Four of these hold a 115 g toy quadcopter off the grass. They travel loose in the carton, and the buyer fits them from below with a small cross-head screwdriver.

Datum: the flat seat under the arm, at the centre of its screw hole; x points outboard.
- Seat: 20 x 15 mm, from x = -8 to 12.
- Screw: 1.4 x 7 mm with a 4 mm washer head, into a boss 6 mm deep.
- Two 2.65 mm holes at x = -4.5, y = ±3.4, 2.9 mm deep and open above.
- Floor: 57 mm below the seat. For a steady stance the foot's middle stands at least 35 mm outboard.
- Load: the whole craft may land on one foot after a 1 m drop.
- Quantity: 400,000 a year.

Landing on one foot bends the leg, since the foot stands well outboard of the seat. I want a deep, light section in a tough plastic: a PP channel with 0.8 mm walls, open on the inner side. It is moulded by pulling across its length; only the screw hole, which runs upright through the top plate, needs a small side core.

The channel is 9 mm wide near the ankle and widens to 14 mm at the seat, where the bending is greatest. A 0.7 mm spine along the middle and three cross ribs keep its walls from folding. The foot flares to 16 mm, with a 1.1 mm sole.

Two 2.5 mm pegs locate the leg and stop it turning, so one screw is enough. They are 4.5 mm long and pass right through their holes. The screw clamps a 1.5 mm plate at the top, which leaves 5.5 mm of thread in the arm. Because the leg leans outward and is open inboard, the screwdriver reaches the head straight from below. The drop remains to be tested.

The part in build123d (millimetres):

```python
"""Landing leg.

x points outboard from the rotor's axis, and z up from the seam of the craft's two shells.
The brief's datum, the seat at the screw hole, lies at x = -70.5, z = -15.
"""

import math
from bisect import bisect
from functools import cache
from itertools import accumulate
from build123d import *

SEAM_HEIGHT = 72
DRAFT = 1
RIB_DRAFT = 0.6
PAST = 0.3  # the room in the channel runs so far past its open side and its ends
STANDING = (Align.CENTER, Align.CENTER, Align.MIN)
LEG_SCREW_FLANGE = (4, 0.4)
CLEAR_D = 1.6
LEG_TOP = -15
PEG_X = -75
LEG = [(-73, 8, -34, -20), (-69, 7.5, -34.5, -22), (-64, 5, -36, -28.5), (-58, 4.5, -38.5, -32), (-45, 5.2, -46, -39), (-32, 6, -56, -47), (-22, 6.6, -66, -53.5), (-14, 7, -76.5, -60)]
LEG_FULLNESS = 2.8
LEG_WALL = 0.8
LEG_PLATE = 1.1
LEG_ROOT = 1.5  # plate under the screw
LEG_SCREW_X = -70.5
LEG_SPINE = 0.7  # rib along the middle of the channel
LEG_RIBS = (-30, -44, -58)
PEG_D = 2.5
PEG_Y = 3.4
PEG_LENGTH = 4.5


def slope(degrees):
    return math.tan(math.radians(degrees))


def section(x, y0, y1, z0, z1, n, mid, lean_rate, side):
    """Half an outline across X, above (side 1) or below (side -1) its widest line at mid; it leans in by lean_rate, the draft."""
    y, half = (y0 + y1) / 2, (y1 - y0) / 2
    high, power = (z1 - mid, n[0]) if side > 0 else (z0 - mid, n[1])
    lean = min(lean_rate * abs(high), 0.6 * half)
    turns = [k * math.pi / 400 for k in range(401)]
    rise = [math.sin(t) ** (2 / power) if 0 < k < 400 else 0 for k, t in enumerate(turns)]
    fine = [Vector(x, y + (half - lean * r) * math.copysign(abs(math.cos(t)) ** (2 / power), math.cos(t)), mid + high * r) for t, r in zip(turns, rise)]
    run = [0, *accumulate((b - a).length for a, b in zip(fine, fine[1:]))]
    spots = [(bisect(run, s := run[-1] * k / 12) - 1, s) for k in range(1, 12)]
    points = [fine[0], *(fine[i] + (fine[i + 1] - fine[i]) * ((s - run[i]) / (run[i + 1] - run[i])) for i, s in spots), fine[-1]]
    ways = [Vector(0, -lean, way * high).normalized() * (run[-1] / 12) for way in (1, -1)]
    return Wire([Edge.make_spline(points, ways, parameters=list(range(13)), scale=False), Edge.make_line((x, y0, mid), (x, y1, mid))])


def even(rows, count):
    """Rows of numbers at even steps, on curves that pass through the given ones and never overshoot them."""
    steps = [math.hypot(b[0] - a[0], max(abs(v - u) for u, v in zip(a[1:5], b[1:5]))) for a, b in zip(rows, rows[1:])]
    rates = [[(v - u) / h for u, v in zip(a, b)] for a, b, h in zip(rows, rows[1:], steps)]
    slopes = [rates[0], *([2 * p * q / (p + q) if p * q > 0 else 0 for p, q in zip(a, b)] for a, b in zip(rates, rates[1:])), rates[-1]]
    out = []
    for i in range(count):
        s, k = i * sum(steps) / (count - 1), 0
        while k < len(steps) - 1 and s > steps[k]:
            s, k = s - steps[k], k + 1
        t, h = s / steps[k], steps[k]
        out.append([(1 + 2 * t) * (1 - t) ** 2 * a + t * (1 - t) ** 2 * h * p + t * t * (3 - 2 * t) * b + t * t * (t - 1) * h * q for a, b, p, q in zip(rows[k], rows[k + 1], slopes[k], slopes[k + 1])])
    return out


def row_at(rows, x):
    k = min(max(bisect([r[0] for r in rows], x) - 1, 0), len(rows) - 2)
    t = (x - rows[k][0]) / (rows[k + 1][0] - rows[k][0])
    return [a + (b - a) * t for a, b in zip(rows[k], rows[k + 1])]


def dome(rows, tip, depth):
    """Rows that round the body off over depth from its tip."""
    out = []
    for f in (0.2, 0.3, 0.4, 0.5, 0.6, 0.7, 0.8, 0.87, 0.93, 0.97, 0.99, 1):
        x, y0, y1, z0, z1, *rest = row_at(rows, tip + depth * (1 - math.sqrt(1 - f * f)))
        y = (y0 + y1) / 2
        out.append((x, y + (y0 - y) * f, y + (y1 - y) * f, z0 * f, z1 * f, *rest))
    return out


def laid(rows, wall=0):
    """Close rows of x, y0, y1, z0, z1, fullness above and below, widest line; with wall, those of the room behind it."""
    fine = even([(*r[:5], *r[5], r[6] if len(r) > 6 else 0) for r in rows], 81)
    near = zip([fine[0], *fine], [*fine[1:], fine[-1]])
    return [(r[0], *(r[i] + (wall if i % 2 else -wall) * math.hypot(1, (b[i] - a[i]) / (b[0] - a[0])) for i in range(1, 5)), *r[5:]) for r, (a, b) in zip(fine, near)]


def body(rows, side, wall=0, start=0, end=0, count=20, at=Plane.XY):
    """A smooth half body along X through rows; start and end close it with a dome so deep.
    With wall: the room inside it, which runs a little past the widest line and past an open end."""
    fine, past = laid(rows, wall), PAST * bool(wall)
    first = dome(fine, rows[0][0] + wall, start - wall) if start else [row_at(fine, rows[0][0] - past)]
    last = dome(fine, rows[-1][0] - wall, wall - end)[::-1] if end else [row_at(fine, rows[-1][0] + past)]
    rows = even([*first, *(r for r in fine if first[-1][0] + 0.5 < r[0] < last[0][0] - 0.5), *last], count)
    near = zip([rows[0], *rows], [*rows[1:], rows[-1]])
    steep = [min(math.hypot(1, max(abs(b[1] - a[1]), abs(b[2] - a[2])) / (b[0] - a[0])), 4) for a, b in near]
    return Solid.make_loft([at * section(*r[:5], r[5:7], r[7] - side * past, slope(1.5 * DRAFT) * s, side) for r, s in zip(rows, steep)])


def peg(d, z0, z1, draft=0, x=0, y=0):
    """A round peg, boss or hole that is d across at z0, and widens by draft on its way to z1."""
    plane = Plane((x, y, z0), z_dir=(0, 0, math.copysign(1, z1 - z0)))
    length = abs(z1 - z0)
    return Solid.make_cone(d / 2, d / 2 + length * slope(draft), length, plane) if draft else Solid.make_cylinder(d / 2, length, plane)


def block(xs, ys, z0, z1, draft=0, corner=0):
    """A block or pocket that spans xs and ys at z0, and widens by draft on its way to z1."""
    more = max(abs(z1 - z0) * slope(draft), 0)
    length, width = xs[1] - xs[0] + 2 * more, ys[1] - ys[0] + 2 * more
    wide, narrow = (z1, z0) if draft > 0 else (z0, z1)
    with BuildPart() as part:
        with BuildSketch():
            RectangleRounded(length, width, corner + more) if corner else Rectangle(length, width)
        extrude(amount=abs(z1 - z0), taper=abs(draft))
    return Pos(sum(xs) / 2, sum(ys) / 2, wide) * Rot(180 * (narrow < wide), 0, 0) * part.part.solid()


def span(size, middle=0):
    return (middle - size / 2, middle + size / 2)


LEG_ROWS = [(z, -half, half, inner - 5, outer, (LEG_FULLNESS, LEG_FULLNESS), inner) for z, half, inner, outer in LEG]
LEG_PLANE = Plane((0, 0, 0), x_dir=(0, 0, 1), z_dir=(1, 0, 0))


def leg_slab(x, z0, z1, draft):
    """A slab across the leg, from z0 to z1 at x, that thickens outward by draft."""
    reach = 20
    more = reach * slope(draft)
    with BuildPart() as slab:
        with BuildSketch(Plane.XZ):
            Polygon((x - reach, z0 + more), (x + reach, z0 - more), (x + reach, z1 + more), (x - reach, z1 - more), align=None)
        extrude(amount=reach, both=True)
    return slab.part


def leg_spine():
    """Follows the rim of the channel a little inside it, clear of the screw's driver."""
    reach, sections = 16, []
    for z in range(LEG_RIBS[-1], LEG_TOP + 3, 3):
        x = max(row_at(laid(LEG_ROWS), z)[7] + 0.6, LEG_SCREW_X + LEG_SCREW_FLANGE[0] / 2 + 0.5)
        thin, thick = LEG_SPINE / 2, LEG_SPINE / 2 + reach * slope(RIB_DRAFT)
        sections.append(Wire.make_polygon([(x, -thin, z), (x + reach, -thick, z), (x + reach, thick, z), (x, thin, z)]))
    return Solid.make_loft(sections)


def leg_hole():
    return peg(CLEAR_D, LEG_TOP - LEG_ROOT - 0.5, LEG_TOP + 1, 0, LEG_SCREW_X)


@cache
def leg_room():
    with BuildPart() as room:
        add(body(LEG_ROWS, 1, LEG_WALL, count=24, at=LEG_PLANE))
        add(leg_slab(LEG_SCREW_X + LEG_SCREW_FLANGE[0] / 2, LEG_TOP - LEG_ROOT, LEG_TOP + 5, RIB_DRAFT), mode=Mode.SUBTRACT)
        add(leg_spine(), mode=Mode.SUBTRACT)
        add(leg_slab(LEG[0][2], -SEAM_HEIGHT - 5, -SEAM_HEIGHT + LEG_PLATE, RIB_DRAFT), mode=Mode.SUBTRACT)
        add([leg_slab(row_at(laid(LEG_ROWS), z)[7], *span(0.8, z), RIB_DRAFT) for z in LEG_RIBS], mode=Mode.SUBTRACT)
    return room.part


@cache
def leg_outside():
    with BuildPart() as outside:
        add(body(LEG_ROWS, 1, count=24, at=LEG_PLANE))
        add(block((PEG_X - PEG_D / 2 - 0.5, PEG_X + PEG_D), span(2 * PEG_Y + PEG_D + 1), LEG_TOP - LEG_ROOT + 0.1, LEG_TOP + 0.5))
        add(leg_slab(PEG_X, LEG_TOP, LEG_TOP + 5, RIB_DRAFT) - block((PEG_X - 30, PEG_X), span(50), LEG_TOP - 1, LEG_TOP), mode=Mode.SUBTRACT)
        add(block((PEG_X - 5, PEG_X), span(20), LEG_TOP, LEG_TOP + 5), mode=Mode.SUBTRACT)
        add(leg_slab(LEG[0][2], -SEAM_HEIGHT - 5, -SEAM_HEIGHT, RIB_DRAFT), mode=Mode.SUBTRACT)
        with Locations(*[(PEG_X, way * PEG_Y, LEG_TOP - 0.5) for way in (1, -1)]):
            Cylinder(PEG_D / 2, PEG_LENGTH + 0.5, align=STANDING)
        chamfer(outside.edges().group_by(Axis.Z)[-1], 0.4)
    return outside.part


with BuildPart() as leg:
    add(leg_outside())
    add([leg_room(), leg_hole()], mode=Mode.SUBTRACT)

result = leg.part
```
